We need a plate that hangs a stepper motor on the end of a linear stage's base and keeps its shaft in line with the screw. Measure from the shaft's axis and the face against the base, in mm.

The motor is NEMA 23: flange 56.4 square, pilot 38.1 x 1.6, four 5.1 holes on a 47.14 square, shaft 21 long, 0.75 kg, 0.95 N m. A coupling starts 3.3 beyond the base-side face, and the shaft must enter it by at least 8.

The base ends in a milled spigot, 39 wide and 1.5 long, its top 25.2 below the axis. Two M5 threads lie 35 below the axis, 10 either side of centre. The machine's table is 45 below the axis and must not be touched. Indoor use, dry. Yearly need: 1,500.

Alignment matters here more than strength, so the plate locates on machined faces and not on its screws. It is milled from 6061-T6 flat bar in two set-ups and black anodised.

Coupling and shaft limit the thickness to 21 - 3.3 - 8 = 9.7; I take 9. The outline is 57 wide, just over the motor's flange, and its lower edge stays 0.5 above the table.

A through bore of 38.15 centres the motor's pilot. On the other face, a socket 39.05 wide and 1.5 deep fits over the spigot: its flanks centre the plate, and its roof sets the height and keeps it upright. The socket is open below, and its upper corners are relieved so that the spigot's corners don't foul.

The M5 screws pass through 5.8 holes, loose enough to leave the location to the socket. Four M4 threads go right through for the motor's screws.

The model, in build123d:

```python
"""Motor plate."""

from build123d import *

AXIS_Z = 45  # screw and motor above the floor
EDGE = 0.4  # edge break of the milled pieces
LEAD_IN = 0.5  # chamfer at the mouth of a seat
THREAD_MOUTH = 0.15  # chamfer of a tapped hole
BASE_H = 20
SLOT_Y, SLOT_Z = 10, BASE_H / 2
PAD_Z = BASE_H - 0.2
SPIGOT_L = 1.5
SPIGOT_W = 39
PLATE_T, PLATE_R, PLATE_FOOT_R = 9, 3, 0.5
PLATE_LIFT = 0.5  # the lower edge stays clear of the table
PLATE_HOLE, PLATE_CBORE, PLATE_SINK = 5.8, 9.5, 5.2  # room round the screws, so that the socket alone locates the plate
SOCKET_W, SOCKET_RELIEF, SOCKET_MOUTH = SPIGOT_W + 0.05, 3.5, 0.3  # takes the base's spigot
MOTOR_PLATE_W, MOTOR_PLATE_H = 57, 74
PILOT_BORE = 38.15  # NEMA 23 pilot
MOTOR_M = 4
MOTOR_HOLES = 47.14


def facing(at, normal, x_dir=None):
    """A place on a face: its z points out of the metal."""
    return Location(Plane(at, x_dir=x_dir, z_dir=normal))


PLATE_SCREWS = [(y, SLOT_Z - AXIS_Z) for y in (-SLOT_Y, SLOT_Y)]


def cross_plate(width, height, bore):
    """A plate on an end of the base: origin on the screw's axis, the face against the base on z = 0."""
    with BuildPart() as plate:
        with BuildSketch() as outline:
            with Locations((0, PLATE_LIFT - AXIS_Z)):
                Rectangle(width, height - PLATE_LIFT, align=(Align.CENTER, Align.MIN))
            fillet(outline.vertices().group_by(Axis.Y)[-1], PLATE_R)
            fillet(outline.vertices().group_by(Axis.Y)[0], PLATE_FOOT_R)
        extrude(amount=-PLATE_T)
        chamfer(plate.faces().filter_by(Plane.XY).edges(), EDGE)
        Hole(bore / 2)
        chamfer(plate.edges(Select.LAST).filter_by(GeomType.CIRCLE), LEAD_IN)
        with Locations(*[facing((x, y, -PLATE_T), (0, 0, -1)) for x, y in PLATE_SCREWS]):
            CounterBoreHole(PLATE_HOLE / 2, PLATE_CBORE / 2, PLATE_SINK)
    return plate.part


def spigot_socket():
    """Open below and relieved in its corners: the flanks centre the motor plate, the upper wall gives its height and keeps it upright."""
    with BuildPart() as socket:
        with BuildSketch():
            with Locations((0, PAD_Z - AXIS_Z)):
                Rectangle(SOCKET_W, BASE_H + PLATE_R, align=(Align.CENTER, Align.MAX))
                with GridLocations(SOCKET_W - SOCKET_RELIEF, 0, 2, 1):
                    Circle(SOCKET_RELIEF / 2)
        extrude(amount=-SPIGOT_L)
    return socket.part


with BuildPart() as plate:
    add(cross_plate(MOTOR_PLATE_W, MOTOR_PLATE_H, PILOT_BORE))
    add(spigot_socket(), mode=Mode.SUBTRACT)
    chamfer([e for e in plate.edges().group_by(Axis.Z)[-1] if abs(e.center().X) < SOCKET_W / 2 + EDGE and 2 * EDGE + PLATE_LIFT < e.center().Y + AXIS_Z < PAD_Z + SOCKET_RELIEF], SOCKET_MOUTH)
    with GridLocations(MOTOR_HOLES, MOTOR_HOLES, 2, 2):  # NEMA 23 screw square, tapped through
        CounterSinkHole(MOTOR_M / 2, MOTOR_M / 2 + THREAD_MOUTH, None, 90)

result = plate.part
```
